- Job: lets the rear wheel in a toy robot's foot roll forward and locks it when it tries to roll back.
- Datum: the axis of its pin, a fixed 2 mm steel pin.
- Wheel: axle 8 mm forward and 9.5 mm below. It is acetal, and its ratchet has 12 teeth, 13 mm across the tips and 10.8 mm across the roots, 4 mm wide, with steep faces that look backward at the top.
- Foot: bosses leave 4.3 mm along the pin, and the ceiling is 7 mm above it.
- Load: up to 10 N from a tooth.
- It must drop back by itself after the toy has been upside down, and must hardly brake the wheel going forward.
- Closed foot, some dust, no service. 120,000 a year.

Gravity can do this job, so there is no spring to fit or to drag on the wheel. The arm's own weight lays the nose on the ratchet.

The nose reaches 7.4 mm forward and 4 mm down from the pin. A tooth that rolls back pushes it rearward, below the pin, and this turns the nose deeper into the teeth. It locks harder as the load grows and can't be thrown out.

It also has to come back after a somersault. The nose is 8.4 mm from the pin, more than the 7 mm to the ceiling. So it meets the foot after about 82° of swing, before it can tip over, and falls back.

Acetal slides well on the steel pin. The wheel's teeth are acetal too, a pair that wears faster under load, but going forward only the pawl's own 0.2 g rests on them. The pawl is a flat shape 3.8 mm thick, with 0.25 mm free on each side, and a 2.2 mm hole keeps it loose. The mould parts along its middle.

The model, in build123d:

```python
"""Pawl. Its weight lays it on the rear wheel's ratchet."""

from build123d import *

RIDE = 1
TYRE_D = 15
AXLES = [(-29, TYRE_D / 2 - RIDE), (27, TYRE_D / 2 - RIDE)]
RATCHET_R = 6.5
RATCHET_DEPTH = 1.1
RATCHET_W = 4
PAWL = (AXLES[1][0] + 8, AXLES[1][1] + 9.5)  # pivot

with BuildPart() as pawl:
    with BuildSketch():
        Circle(2.6)
        x, y = AXLES[1][0] - PAWL[0] + 0.65, AXLES[1][1] + RATCHET_R - RATCHET_DEPTH - PAWL[1] + 0.12
        Polygon((x, y), (0.6, -2), (0, 2), (-4, 1), (x, y + 1.6), align=None)
        Circle(1.1, mode=Mode.SUBTRACT)
    extrude(amount=RATCHET_W / 2 - 0.1, both=True)

result = pawl.part
```
